A toy robot's legs click into poses at the hip. This toothed piece turns with the leg, and a fixed acetal leaf spring rides on it. Distances are in mm from the hip axis.

- It sits on a 6 mm square ABS stub at the end of the leg's pivot, with 4.3 of length to use, and must have no play there.
- The leaf is 4.1 wide. Its flat face lies 8.8 from the axis, with a nose standing 1.4 toward it, rounded to 0.5. The nose's flanks lean 32 and 52 degrees from the leaf's normal.
- Steps between 12 and 18 degrees, with clicks at straight and at 90 degrees either way.
- It holds about 0.15 N m, and must let the leg slip before a 0.34 N m twist does harm.
- Two per toy, 200,000 a year, left and right alike.

Clicks at 0 and 90 degrees call for a number of notches that divides by four. Twenty-four gives 15 degree steps, inside the range.

The wheel's radius is 8.5 mm, which just clears the leaf's flat face at 8.8. The notches are 1.2 mm deep with flanks at 34 degrees to the radius, so the nose drops into them, holds the leg and still climbs out under a hard twist. The leaf then gives way before the stub does. The estimated 0.15 N m is to be tested.

I choose nylon (PA6), moulded, because it wears well against an acetal leaf. It is 4 mm thick, close to the leaf's width.

The square hole is 5.91 mm, a press of 0.09 mm that takes up the play, while the flats carry the torque.

A recess 2.2 mm deep between hub and rim leaves about 1.4 mm round the square and 1.3 mm under the notches. Without it the middle would be a thick lump that sinks as it cools.

CAD program (FreeCAD, mm):

```python
"""Hip wheel."""

import math
import FreeCAD as App
import Part
from FreeCAD import Vector

STUB = 6
WHEEL_T = 4
WHEEL_PRESS = 0.09
HIP_WHEEL = (24, 8.5, 1.2, 34)


def click_wheel(clicks, radius, depth, half_angle):
    """A toothed wheel, keyed on the square of a pivot; a notch lies on each of its axes."""
    flank = depth * math.tan(math.radians(half_angle)) / radius
    corners = [
        Vector(r * math.cos(a + turn), r * math.sin(a + turn), -WHEEL_T / 2)
        for a in (2 * math.pi * k / clicks for k in range(clicks))
        for r, turn in ((radius, -flank), (radius - depth, 0), (radius, flank))
    ]
    outline = Part.makePolygon(corners + corners[:1])
    wheel = Part.Face(outline).extrude(Vector(0, 0, WHEEL_T))

    side = STUB - WHEEL_PRESS
    square = Part.makeBox(side, side, WHEEL_T + 2, Vector(-side / 2, -side / 2, -WHEEL_T / 2 - 1))

    floor = WHEEL_T / 2 - 2.2
    groove = Part.makeCylinder(radius - depth - 1.3, 2.2, Vector(0, 0, floor))
    width = STUB + 2.8
    boss = Part.makeBox(width, width, 2.2, Vector(-width / 2, -width / 2, floor))
    boss = boss.makeFillet(2.2, [e for e in boss.Edges if e.BoundBox.ZLength > 1])

    return wheel.cut(square).cut(groove.cut(boss))


def make_hip_wheel():
    return click_wheel(*HIP_WHEEL)


result = make_hip_wheel()
Part.show(result)
```
